After assembly, a window in the side of an aluminium actuator body has to be closed against dust, yet open again by hand for service. The window is a round-ended slot 14 × 5 mm, with a recess round its mouth 15.6 × 6.6 mm and 1 mm deep, and the wall gives at least 5 mm of depth behind the recess. Two lock nuts, 7 mm across flats and turned with a socket on the same face, have their centres 7.2 mm either side of the slot's middle and 6 mm from its centreline; there is no pressure behind it, and 3,000 are used a year.

The nuts settle the head: they reach over the edge of the recess, so nothing may stand above the face. The head is 1 mm thick and lies flush, 15.4 × 6.4 mm in outline, with 0.1 mm of play all round and a 0.5 mm radius on its upper edge.

NBR lets the cap hold by its own grip, without screw or glue. Its plug is 4 mm deep and has two barbed rings 5.5 mm wide for the 5 mm slot, a squeeze of 0.25 mm a side. Each ring has a 0.7 mm land behind a sloping lead, so it goes in more easily than it comes out. A slot 1.6 mm wide up the middle gives the rubber somewhere to move as the rings fold in.

It is compression moulded and parted under the head; the rings are soft enough to strip from the mould.

The part in CadQuery (millimetres):

```python
"""Rubber cap; z = 0 is the underside of its head, on the recess's floor 1 mm below the body's face, and the plug points to -z."""

import cadquery as cq

PLAY = 0.1  # the plug's neck is wider than the slot by this much in all
WINDOW_W = 5
CAP_LIP, CAP_T, CAP_PLUG, CAP_HOLLOW = 0.7, 1, 4, 1.6  # rubber cap, sunk flush to clear the lock nuts and their socket
BARB_GRIP, BARB_L, BARB_LAND, BARB_ANGLE = 0.25, 1.4, 0.7, 30  # two barbed rings round its plug
CLAMP_Y = 4.5


def slot(z, width):
    return cq.Workplane("XY", origin=(0, 0, z)).slot2D(2 * CLAMP_Y + width, width)


cap = slot(0, WINDOW_W + 2 * CAP_LIP).extrude(CAP_T).faces(">Z").edges().fillet(0.5)
cap = cap.union(slot(0, WINDOW_W + PLAY).extrude(BARB_L - CAP_PLUG))
for ring in (1, 2):
    crest_z = ring * BARB_L - BARB_LAND - CAP_PLUG
    crest_w = WINDOW_W + 2 * BARB_GRIP
    cap = cap.union(slot(crest_z, crest_w).extrude(BARB_LAND))
    cap = cap.union(slot(crest_z, crest_w).extrude(BARB_LAND - BARB_L, taper=BARB_ANGLE))
cap = cap.cut(slot(-CAP_PLUG, CAP_HOLLOW).extrude(2 * BARB_L))

result = cap
```
